Two ring gears in a robot's wrist are set to their backlash by what lies between each of them and the bearing ring that carries it. The parts share one axis: a 54.96 mm spigot passes through, the bearing's inner ring is 55 × 85 mm, the smaller of the two gears has an 80 mm back, and six M5 screws on a 66 mm circle clamp the stack. The gap is nominally 0.5 mm, fitters must be able to correct it in steps of 0.02 mm, the piece runs in oil, and with two in each robot the need is 4,000 a year.

What counts here is an even, selectable thickness. The shape is a flat ring, so I cut it by laser from DC01 sheet and grind it to the thickness that the mesh asks for, nominally 0.5 mm and graded by 0.02 mm.

The bore is 55.6 mm, which clears the spigot by 0.3 mm all round, so the ring can't ride up on it and tilt the gear. The outside is 80 mm, equal to the smaller gear's back and inside the bearing ring, so one shim serves both places.

Six 6 mm holes on the 66 mm circle clear the M5 screws. Whole holes keep steel all round every screw, where the clamping force passes, and the ring stays in one piece for grinding.

CAD program (build123d, mm):

```python
"""Ring shim. It sets the backlash of the J5 hypoid ring, and of the mitre ring."""

from math import cos, radians, sin
from build123d import *

Y = Vector(0, 1, 0)
Z = Vector(0, 0, 1)
SHIM = 0.5  # nominal; picked at assembly in steps of 0.02


def point(place, p):
    return (place * Pos(Vector(p))).position


def direction(place, way):
    return Vector([round(v, 9) for v in point(place, way) - place.position])


def across(axis, at):
    """The sketch plane across an axis. Its coordinates are (Y, Z) across X, (X, Z) across Y and (X, Y) across Z."""
    return Plane.YZ.offset(at) if axis.X else Plane.XZ.offset(-at) if axis.Y else Plane.XY.offset(at)


def polar(r, angles, centre=(0, 0)):
    return [(centre[0] + r * cos(radians(a)), centre[1] + r * sin(radians(a))) for a in angles]


def every(count, start=0):
    return [start + 360 * k / count for k in range(count)]


def oblong(u0, u1, v0, v1):
    return [(u0, v0), (u1, v0), (u1, v1), (u0, v1)]


def outline(axis, at, corners, r=0):
    """A sketch of straight sides; real corners are rounded by r, and the slight ridges of a parting line are not."""
    with BuildSketch() as flat:
        Polygon(*corners, align=None)
        if r:
            ways = [(Vector(b) - Vector(a)).normalized() for a, b in zip(corners[-1:] + corners, corners + corners[:1])]
            sharp = [Vector(c) for c, a, b in zip(corners, ways, ways[1:]) if a.get_angle(b) > 12]
            fillet([v for v in flat.vertices() if any((Vector(v) - c).length < 0.01 for c in sharp)], r)
    face = flat.sketch.face()
    return across(axis, at) * (face if face.normal_at().Z > 0 else -face)


def spun(half, place=Location(), mode=Mode.ADD):
    """A body of revolution from the corners (radius, height) of its half section."""
    revolve(place * outline(Y, 0, half), Axis(place.position, direction(place, Z)), mode=mode)


def rod(axis, start, end, d, *centres, mode=Mode.ADD):
    with BuildSketch(across(axis, start)) as circles:
        with Locations(*(centres or [(0, 0)])):
            Circle(d / 2)
    extrude(circles.sketch, amount=end - start, dir=axis, mode=mode)


ROLLER_CIRCLE = polar(33, every(6, 15))
thickness = SHIM

with BuildPart() as shim:
    spun(oblong(27.8, 40, 0, thickness))
    rod(Z, 0, thickness, 6, *ROLLER_CIRCLE, mode=Mode.SUBTRACT)

result = shim.part
```
